Design the lug by which a walking robot's torso stands on its waist joint, one at each side. Take the joint's centre as datum, x outward along the pitch axis, y back and z up.

The lug has to:
- hold a flanged bronze bush, 18 mm outside and 14 mm long, on the x axis. The bush runs on a 14 mm pin made for a lug between x = 45 and x = 60; the bush's flange and the pin's head are outside;
- stay clear of the cross, whose end is at x = 44;
- meet the torso's base plate, whose underside is at z = 45. M6 screws come down through it at (68, ±14);
- bear 3 kN up or down at the pin, which the waist's push rods cause at peak torque;
- swing 20° each way with the torso.

Annual quantity: six.

The screws lie 13 mm further out than the middle of the bush, so the lug is cranked: an upright leg 15 mm thick round the pin, then a step outward to a foot of 20 × 48 mm under the base.

That offset tries to tip the foot about its outer edge when the lug is pulled down. The two screws then share 3 kN × 23 / 10 = 6.9 kN, or 3.5 kN each. M6 bears this, with threads 12 mm deep.

Round the bush the lug ends in a 15 mm radius, which leaves 6 mm of wall. Pulled down, the two sides of the eye carry 3,000 / (2 × 6 × 15) = 17 MPa. From there the leg widens toward the foot, to spread the screws front and back.

It is milled from 7075-T6. Outline and bore come first, the crank afterwards from both sides. The bush is pressed in 0.03 mm tight.

CAD program (OpenSCAD, mm):

```openscad
// Torso lug.

$fn = 96;
eps = 0.01;

PITCH = 1;  // M6, ISO 261
LEAD = 0.5;  // lead-in chamfer of the bush's bore
TIGHT = 0.03;
PIVOT_BUSH_D = 18;
LUG_T = 15;
CROSS_X = 44;
LUG_R = 16;
BASE_Z0 = 45;

function unit(v) = v / norm(v);

// The arc of radius r that rounds corner p between its neighbours a and b.
function arc(a, p, b, r) =
    let (
        ua = unit(a - p),
        ub = unit(b - p),
        half = acos(ua * ub) / 2,
        c = p + unit(ua + ub) * r / sin(half),
        start = p + ua * r / tan(half) - c,
        from = atan2(start[1], start[0]),
        sweep = sign(cross(-ua, ub)) * (180 - 2 * half),
        steps = ceil(abs(sweep) * $fn / 360)
    )
    [for (i = [0:steps]) c + r * [cos(from + sweep * i / steps), sin(from + sweep * i / steps)]];

// A flat face from corners [u, v, radius]; radius 0 leaves the corner sharp.
module outline(points) {
    n = len(points);
    xy = [for (p = points) [p[0], p[1]]];
    polygon([
        for (k = [0:n - 1])
            each points[k][2] > 0
                ? arc(xy[(k + n - 1) % n], xy[k], xy[(k + 1) % n], points[k][2])
                : [xy[k]]
    ]);
}

// Bore down from z = 0, with a lead-in chamfer at its mouth.
module drilled(d, depth, lead) {
    translate([0, 0, -depth - eps])
        cylinder(d = d, h = depth + 2 * eps);
    translate([0, 0, -lead])
        cylinder(r1 = d / 2, r2 = d / 2 + lead + eps, h = lead + eps);
}

// Blind thread, with the tap drill three pitches deeper.
module tapped(m, depth) {
    translate([0, 0, -depth])
        cylinder(d = m, h = depth + eps);
    translate([0, 0, -depth - 3 * PITCH])
        cylinder(d = m - PITCH, h = depth + 3 * PITCH);
}

LUG_SCREWS = [[68, -14], [68, 14]];

x0 = CROSS_X + 1;
x1 = x0 + LUG_T;

difference() {
    intersection() {
        // side profile
        rotate([90, 0, 0])
            linear_extrude(height = 48 + 2 * eps, center = true)
                outline([
                    [x0, -LUG_R, 0],
                    [x1, -LUG_R, 0],
                    [x1, 17, 8.5],
                    [78, 27, 4],
                    [78, BASE_Z0, 0],
                    [58, BASE_Z0, 0],
                    [x0, 24, 10]
                ]);

        // front profile
        translate([x0 - eps, 0, 0])
            rotate([90, 0, 90])
                linear_extrude(height = 78 - x0 + 2 * eps)
                    hull() {
                        circle(r = LUG_R - 1);
                        for (y = [-18, 18], z = [28, BASE_Z0 + 6])
                            translate([y, z])
                                circle(r = 6);
                    }
    }

    translate([x1, 0, 0])
        rotate([0, 90, 0])
            drilled(PIVOT_BUSH_D - TIGHT, LUG_T, LEAD);

    for (p = LUG_SCREWS)
        translate([p[0], p[1], BASE_Z0])
            tapped(6, 12);
}
```
